- Purpose: one of two equal clamps, at opposite sides, that hold a 14 kg battery down on its tray in a small vehicle.
- Datum: middle of the battery's underside; x across, y along, z up.
- Battery: 175 wide (x), 320 long (y), 215 high.
- Tray: flat at z = 0, with M5 threads at x = 105.5, y = ±80. Its side wall starts at x = 162.
- A foam pad, 3 thick and to be squeezed to 2, lies between the battery's top and the clamp, from x = 68.5 to 83.5.
- Terminals 20 across stand on top at x = 55, y = 130; keep clear of them.
- Load: jolts that lift with half the battery's weight, about 70 N for the pair.
- Damp air. 60 a year.

A Z of bent sheet does the whole job: a foot on the tray, a wall up the battery's side and a lip over its top. I cut it by laser from 1.52 mm 5052, which bends well and doesn't rust.

The wall stands 0.5 mm off the battery, so the clamp slides down beside the case, which then can't wander. The lip's underside is at z = 217, which squeezes the pad by a third and takes up the battery's tolerance. The lip ends at x = 68, and the clamp stops 20 short of the terminals along y.

The clamp is 200 wide. Two 5.5 mm holes in the foot take the M5 screws, outside the wall where a key reaches them from above.

A window of 140 x 135 saves about 77 g. Beside it 60 mm of wall remain. One clamp takes 35 N at a lever of about 13 mm, or 0.45 N·m, which gives some 20 MPa there.

The part in FreeCAD (millimetres):

```python
"""Battery clamp."""

import math
import FreeCAD as App
import Part
from FreeCAD import Vector

SIDES = (1, -1)

CLEARANCE = {2: 2.4, 2.5: 2.9, 3: 3.4, 4: 4.5, 5: 5.5, 6: 6.6, 8: 9, 10: 11}
GAUGE_16 = 1.52
BEND_R = 2
FOAM_GAP = 2
BATTERY_W = 175
BATTERY_H = 215
CLAMP_SCREWS = [Vector(BATTERY_W / 2 + 18, 80 * side, GAUGE_16) for side in SIDES]
CLAMP_W = 200


def line(x0, z0, x1, z1):
    return Part.LineSegment(Vector(x0, -width / 2, z0), Vector(x1, -width / 2, z1)).toShape()


def bend(x, z, radius, side):
    """A quarter bend about (x, z), from the wall to a flange; side is 1 for up and right, -1 for down and left."""
    reach = side * radius
    middle = reach * math.sqrt(0.5)
    return Part.Arc(
        Vector(x + reach, -width / 2, z),
        Vector(x + middle, -width / 2, z + middle),
        Vector(x, -width / 2, z + reach),
    ).toShape()


wall, step = BATTERY_W / 2 + 0.5, BEND_R + GAUGE_16
width, high = CLAMP_W, BATTERY_H + FOAM_GAP - BEND_R
front = wall + GAUGE_16
foot_x, foot_end = wall + step, wall + step + 24
lip_x, lip_end = wall - BEND_R, wall - BEND_R - 18

section = Part.Wire([
    line(foot_end, 0, foot_x, 0),
    bend(foot_x, step, step, -1),
    line(wall, step, wall, high),
    bend(lip_x, high, BEND_R, 1),
    line(lip_x, high + BEND_R, lip_end, high + BEND_R),
    line(lip_end, high + BEND_R, lip_end, high + step),
    line(lip_end, high + step, lip_x, high + step),
    bend(lip_x, high, step, 1),
    line(front, high, front, step),
    bend(foot_x, step, BEND_R, -1),
    line(foot_x, GAUGE_16, foot_end, GAUGE_16),
    line(foot_end, GAUGE_16, foot_end, 0),
])
part = Part.Face(section).extrude(Vector(0, width, 0))

# The flanges' free corners
corners = [e for e in part.Edges if abs(e.Length - GAUGE_16) < 1e-4]
part = part.makeFillet(3, corners)

# The window in the wall
window = Part.makeBox(GAUGE_16, 140, high - 80, Vector(wall, -70, 40))
window = window.makeFillet(15, [e for e in window.Edges if abs(e.Length - GAUGE_16) < 1e-4])
part = part.cut(window)

for screw in CLAMP_SCREWS:
    part = part.cut(Part.makeCylinder(CLEARANCE[5] / 2, GAUGE_16 + 2, screw - Vector(0, 0, GAUGE_16 + 1)))

result = part.removeSplitter()
Part.show(result)
```
